A drone's folding arm must stay open or folded until about 0.15 N m turns it. This part turns with the arm and slides up and down on the 6 mm hinge post. Heights count from the floor of the hinge slot in the body. That floor has two opposite pockets, 4.35 to 7.1 mm from the axis, whose ends rise at 45°; the part should bear on them 1 mm below the floor. There, with the arm open, the ramp that bears it lies 0.3 mm off the arm's centre line. A spring of 7.8 mm diameter presses down with 12 N, and 14.5 N once lifted by 1 mm. The arm's cover lies between, its top 1.4 mm up, with two windows 3.1 mm wide over the pockets. On the cover stand two ribs 11.4 mm apart, and a fork with a 3.1 mm gap, 9.2 to 13.7 mm out. The lifted part must stay below 4.7 mm. It works dry, by hand; 400,000 a year.

The part rubs on post, fork and ramps without grease, so I choose acetal, moulded without slides.

Two teeth reach down through the windows. Their flanks slope at 45° like the ramps, and they span 4.5 to 6.6 mm from the axis. At friction of 0.25, letting go takes 14.5 × 1.25 / 0.75 × 5.55 = 134 N mm at the teeth, and rubbing elsewhere in the hinge adds the rest.

The ring is 1.6 mm thick, with a 6.28 mm bore that slides freely. Flats 10.8 mm apart let it pass between the ribs. A recess 0.5 mm deep centres the spring.

A tail 3 mm wide reaches 12.4 mm out into the fork. With 0.05 mm of play on each side at that radius, the arm hardly rattles, and the force on the tail is only about 11 N. The teeth have more room in their windows, so the tail carries the torque.

The part in build123d (millimetres):

```python
"""Detent. Slides on the post and turns with the arm by its tail. It lets the arm go at about 0.15 N m, and pulls it home over the last 10 degrees. The floor of the hinge slot is at z = 32.3"""

from build123d import *

PIVOT_D = 6
DETENT_Z, DETENT_THICK, DETENT_HALF, DETENT_TAIL, DETENT_TAIL_HALF = 34.1, 1.6, 5.4, 12.4, 1.5
TOOTH_IN, TOOTH_OUT, TOOTH_Z, TOOTH_TIP, TOOTH_WIDTH = 4.5, 6.6, 31.3, 0.6, 2.6  # flanks at 45 degrees
SPRING_D = 7.8
SPRING_Z = DETENT_Z + DETENT_THICK - 0.5


def both_sides(corners):
    """The corners of a right half, and their mirror images."""
    return corners + [(-x, *rest) for x, *rest in reversed(corners)]


flank = (TOOTH_WIDTH - TOOTH_TIP) / 2
with BuildPart() as ring:
    with BuildSketch(Plane.XY.offset(DETENT_Z)):
        Circle(TOOTH_OUT + 0.2)
        Rectangle(20, 2 * DETENT_HALF, mode=Mode.INTERSECT)
        Polygon(*[c[:2] for c in both_sides([(DETENT_TAIL_HALF + 1.5, 5), (DETENT_TAIL_HALF, DETENT_TAIL - 4), (DETENT_TAIL_HALF, DETENT_TAIL)])], align=None, rotation=-90)
        Circle(PIVOT_D / 2 + 0.14, mode=Mode.SUBTRACT)
    extrude(amount=DETENT_THICK)
    with BuildSketch(Plane.XY.offset(SPRING_Z)):
        Circle(SPRING_D / 2 + 0.1)
    extrude(amount=DETENT_THICK, mode=Mode.SUBTRACT)
    with BuildSketch(Plane.YZ.offset(TOOTH_IN), Plane.YZ.offset(-TOOTH_OUT)):
        Polygon(*both_sides([(TOOTH_TIP / 2, TOOTH_Z), (TOOTH_WIDTH / 2, TOOTH_Z + flank), (TOOTH_WIDTH / 2, DETENT_Z)]), align=None)
    extrude(amount=TOOTH_OUT - TOOTH_IN)

result = ring.part
```
